On the steel skid of a diesel generator set, each side deck overhangs an upright web, and the deck's inner edge has to carry the engine's rubber mounts. Design the piece that props this edge from the web.

Measure from the corner between the web's inner face and the deck's underside. The deck's edge is bent down: its inner face is 117 mm from the web, its lower end 26 mm down, its inside bend radius 4 mm. The floor lies 116 mm down. Web and deck are 4 mm mild steel.

An estimated 540 kg stands on four mounts, which sag 2.8 mm and swing 4 mm more as the engine stops: 540 × 9.81 / 4 × 6.8 / 2.8 = 3,200 N at one mount. Take all of it at the deck's edge. Damp and drips of fuel reach the piece. Four go into each skid, 800 a year.

The brief asks for a prop between web and deck edge that takes 3,200 N. A flat plate on edge does this, so it is cut by laser from 4 mm S235, the steel and thickness of both neighbours, and welded to them. Nothing needs bending.

The plate fills the 117 mm from web to edge. At the web it is 116 mm high, at the edge only 26 mm, because the bending moment grows toward the web. The stress peaks about 25 mm from the edge, where the plate is 52 mm high: 3,200 × 25 / (4 × 52² / 6) = 44 MPa, against a yield of 235.

The upper inner corner is cut off by 6 mm. A sharp corner would foul the deck's 4 mm bend and hold the plate off both faces. A 30 mm flat stands on the floor. The plate is powder coated with the skid after welding, against the damp.

The part in FreeCAD (millimetres):

```python
"""Deck stay."""

import FreeCAD as App
import Part
from FreeCAD import Vector

SKID_T = 4
DECK_Z = 170
LIP = 30
UNDER_DECK = DECK_Z - SKID_T
WEB_Y = 415
WELL_Y = 290
FLOOR_Z = 50


def make_deck_stay():
    """It carries the deck's inner edge beside a mount.

    z counts from the ground and y from the skid's middle; the brief's corner of web and deck lies at y = -411, z = 166.
    """
    web, lip = SKID_T - WEB_Y, -WELL_Y - SKID_T
    points = [
        (web, FLOOR_Z),
        (web + 30, FLOOR_Z),
        (lip, DECK_Z - LIP),
        (lip, UNDER_DECK - 6),
        (lip - 6, UNDER_DECK),
        (web, UNDER_DECK),
    ]
    outline = Part.makePolygon([Vector(-SKID_T / 2, y, z) for y, z in points + points[:1]])
    return Part.Face(outline).extrude(Vector(SKID_T, 0, 0))


result = make_deck_stay()
Part.show(result)
```
